A shaking incubator's drive unit sits on the chamber floor. Two bearers under that floor carry it and pass its forces to the cabinet's bottom sheet. Design the bearer; 2,400 are needed a year.

- Gap between bottom sheet and chamber floor: 30 mm. Both bear on it.
- Length available: 720 mm, from the back of the front frame (datum) to the edge of the bottom sheet. It stays fixed to frame and bottom sheet for good; the frame is stainless steel, the sheet mild steel.
- Two M6 drive screws enter from above at 203 and 408 mm, on the bearer's centre line.
- Two M5 screws of a small lever bracket enter from above at 13 and 37 mm, on the same line, in the right-hand bearer only.
- Spilt liquid must not pass down the threads.
- Load: about 400 N of weight shared by both bearers, and a rocking moment of about 43 Nm at up to 6.7 Hz.
- Width is free up to 60 mm.

The gap sets the height, so a stock 40 × 30 mm box tube with a 3 mm wall, laid flat, fits without any forming. S235 welds readily to the bottom sheet and, with 309L filler, to the stainless frame. If one bearer took the whole rocking moment, 43 Nm on a section modulus of about 2,640 mm³ at an M6 hole would give 16 MPa. Strength doesn't decide the wall; the threads and welds do.

A 3 mm wall is too thin to tap for M6, and a through thread would leak. The top wall is therefore drilled for closed-end rivet nuts: 9 mm holes for M6 and 7 mm for M5. The M6 nut is 22 mm long and the tube is 24 mm high inside, so it ends clear of the bottom wall.

All four holes lie on the centre line and go through the top wall only. The same piece then serves left and right; on the left the M5 holes stay empty under the closed floor. It is sawn square at 717 mm, which leaves 3 mm at the rear edge.

CAD program (FreeCAD, mm):

```python
"""Drive bearer. y = 0 lies 3 mm in front of the datum, the back of the front frame; z = 0 is at half the tube's height."""

import FreeCAD as App
import Part
from FreeCAD import Vector

DEPTH = 725
SIDES = (-1, 1)
SKIN = 1
FRAME_T = 2
FRAME_Y = SKIN + FRAME_T
RIVET_NUTS = {4: (6, 15), 5: (7, 19), 6: (9, 22)}  # closed-end rivet nuts by thread size: hole and length
TUBE_WALL = 3
TUBE_R = 4.5
BEARER_H = 30
DRIVE_BEARER_X = 220
DRIVE_BEARER_W = 40
AXIS_Y = 296
PLATE_SCREWS = [(s * DRIVE_BEARER_X, y) for s in SIDES for y in (-90, 115)]
SADDLE_SCREW_Y = 12
EJECTOR_Y = 28


def holes(z, spots, d, depth=5):
    """Holes that reach depth to both sides of the plane at z."""
    return [Part.makeCylinder(d / 2, 2 * depth, Vector(x, y, z - depth)) for x, y in spots]


def rounded_bar(w, h, r, y0, y1):
    """A bar along y, centred on the y axis, with its long edges rounded."""
    bar = Part.makeBox(w, y1 - y0, h, Vector(-w / 2, y0, -h / 2))
    return bar.makeFillet(r, [e for e in bar.Edges if e.BoundBox.YLength > (y1 - y0) / 2])


def tube(w, h, y0, y1):
    outer = rounded_bar(w, h, TUBE_R, y0, y1)
    inner = rounded_bar(w - 2 * TUBE_WALL, h - 2 * TUBE_WALL, TUBE_R - TUBE_WALL, y0 - 1, y1 + 1)
    return outer.cut(inner)


w = DRIVE_BEARER_W
back = DEPTH - 5
nuts = {5: [(0, EJECTOR_Y + s * SADDLE_SCREW_Y) for s in SIDES], 6: [(0, AXIS_Y + y) for x, y in PLATE_SCREWS if x > 0]}

bearer = tube(w, BEARER_H, FRAME_Y, back)
for m, spots in nuts.items():
    bearer = bearer.cut(holes(BEARER_H / 2, spots, RIVET_NUTS[m][0]))

result = bearer
Part.show(result)
```
